In a delta robot's rod joints, an open polymer-lined cup swings on this part, which screws into a light-alloy crossbar. Measured from the crossbar's end face, the joint's centre lies 18 mm out and an M8 thread goes 16 mm in; the cup's race is a sphere of 18.04 mm diameter that reaches the joint's equator, its outside is 26 mm across, and it tilts up to 50° from square. A rod pulls or pushes across the axis with up to 1250 N by estimate, dry and among crumbs with daily damp wiping, and the yearly need is 3600.

The race wants an 18 mm ball, smooth all over because the cup sweeps most of it. That rules out a key or slot in its end. The spanner goes on two flats, 12 mm apart, on a 14 mm collar at the crossbar.

Between collar and ball is a 9 mm neck with 2 mm fillets. At 50° of tilt the race's edge still stays 0.6 mm short of the fillet on the ball. The neck sees 1250 N × 9.3 mm on a section modulus of 72 mm³, about 160 MPa, which 303 bar bears as an occasional peak.

The collar seats on the face. To keep 1250 N × 18 mm from tipping it over its 6 mm half-width, the thread must pull with at least 3.8 kN, or 117 MPa in its 6.4 mm relief. The threaded end is 14 mm long in the 16 mm hole, with a relief under the collar so that it pulls up flat.

Stainless 303 turns well and resists wiping. The ball is polished to spare the polymer.

The model, in CadQuery:

```python
"""Ball stud. The ball is smooth all over; a spanner takes the collar's flats.

Z runs along the stud, with the ball's centre at z = 0 and the crossbar's end face at z = -18; the thread points down.
"""

import math
import cadquery as cq

BALL_SPAN = 80
BAR = 44
BALL_D, NECK_D, NECK_FILLET, STUD_COLLAR, STUD_COLLAR_T, STUD_FLATS = 18, 9, 2, 14, 5, 12
STUD_D = 8
STUD_THREAD = 14
STUD_RELIEF = (6.4, 2)
STUD_REACH = (BALL_SPAN - BAR) / 2

BALL_NECK = -math.sqrt(BALL_D**2 - NECK_D**2) / 2
STUD_TIP = -STUD_REACH - STUD_THREAD

core, relief = STUD_RELIEF[0], -STUD_REACH - STUD_RELIEF[1]
stud = (
    cq.Workplane("XZ")
    .moveTo(0, STUD_TIP)
    .lineTo(core / 2, STUD_TIP)
    .lineTo(STUD_D / 2, STUD_TIP + 0.8)
    .lineTo(STUD_D / 2, relief)
    .lineTo(core / 2, relief)
    .lineTo(core / 2, -STUD_REACH)
    .lineTo(STUD_COLLAR / 2, -STUD_REACH)
    .lineTo(STUD_COLLAR / 2, STUD_COLLAR_T - STUD_REACH)
    .lineTo(NECK_D / 2, STUD_COLLAR_T + 3 - STUD_REACH)
    .lineTo(NECK_D / 2, BALL_NECK)
    .threePointArc((BALL_D / 2, 0), (0, BALL_D / 2))
    .close()
    .revolve(360, (0, 0, 0), (0, 1, 0))
    .edges("%CIRCLE")
    .filter(lambda e: abs(2 * e.radius() - NECK_D) < 0.01)
    .fillet(NECK_FILLET)
)

flats = (
    cq.Workplane("XY", origin=(0, 0, -STUD_REACH))
    .rarray(1, STUD_FLATS + STUD_COLLAR, 1, 2)
    .rect(STUD_COLLAR, STUD_COLLAR)
    .extrude(STUD_REACH + BALL_NECK)
)

result = stud.cut(flats)
```
